- Takes the pull of a forked lever and passes it, through a spring, to a rod that closes a prosthetic finger.
- Datum: the rod's axis.
- Rod: 3.95 mm diameter. It must slide freely through this part when the finger is pushed shut by hand.
- Room along the rod: 6 mm, between a guide's face and a shoulder. A sleeve's flange of 6.4 mm diameter bears on the rear face.
- Fork: 1.5 mm thick, its faces 3.5 and 5.0 mm from the axis, with an open slot 3.2 mm wide. It tilts up to 25°.
- On the side away from the fork a fixed plate lies 3.3 mm from the axis.
- Load: 340 N along the rod, applied at the fork.
- Dry and greased; 120 a year.

The fork pulls beside the rod, so the part is a block on the rod with a stud standing in the slot. The block is 6 mm long and 6.4 mm square. That fills the length, backs the whole flange and leaves 0.1 mm to the plate.

The 4.00 mm bore leaves only 1.2 mm of wall under the stud, too little to hold a pressed pin. Block and stud are therefore milled in one piece from 42CrMo4; the bore is reamed, and the part is tumbled and blackened.

The stud is 3 mm in diameter, with 0.2 mm of play in the slot so that the fork can tilt. It ends flush with the fork's far face. From the block's face to the middle of the fork is 1.05 mm, so 340 N gives 357 N mm, or about 135 MPa. A 0.2 mm fillet eases the stud's root and stays clear of the fork.

The part in OpenSCAD (millimetres):

```openscad
// Spring seat. Its stud stands in the rocker's fork. It only pulls: a finger that is pushed shut slides its rod through it

$fn = 96;
eps = 0.01;

LINK_T = 1.5;
ROD_Y = 1;
ROD_D = 4;
SEAT_SIZE = [6, 6.4, 6.4];
SEAT_PIN = 3;
STUD_ROOT = 0.2;
ROCKER_Y = 4.5;

// A stud from the seat's centre, with a fillet where it leaves the top face.
module stud() {
    r = SEAT_PIN / 2;
    top = SEAT_SIZE[2] / 2;
    length = ROCKER_Y + LINK_T - ROD_Y;
    steps = $fn / 4;

    rotate_extrude()
        polygon(concat(
            [[0, 0], [r + STUD_ROOT, 0]],
            [for (i = [0:steps])
                let (a = 270 - 90 * i / steps)
                [r + STUD_ROOT + STUD_ROOT * cos(a), top + STUD_ROOT + STUD_ROOT * sin(a)]],
            [[r, length], [0, length]]
        ));
}

difference() {
    union() {
        cube(SEAT_SIZE, center = true);
        stud();
    }
    // the rod's hole
    rotate([0, 90, 0])
        cylinder(d = ROD_D, h = SEAT_SIZE[0] + 2 * eps, center = true);
}
```
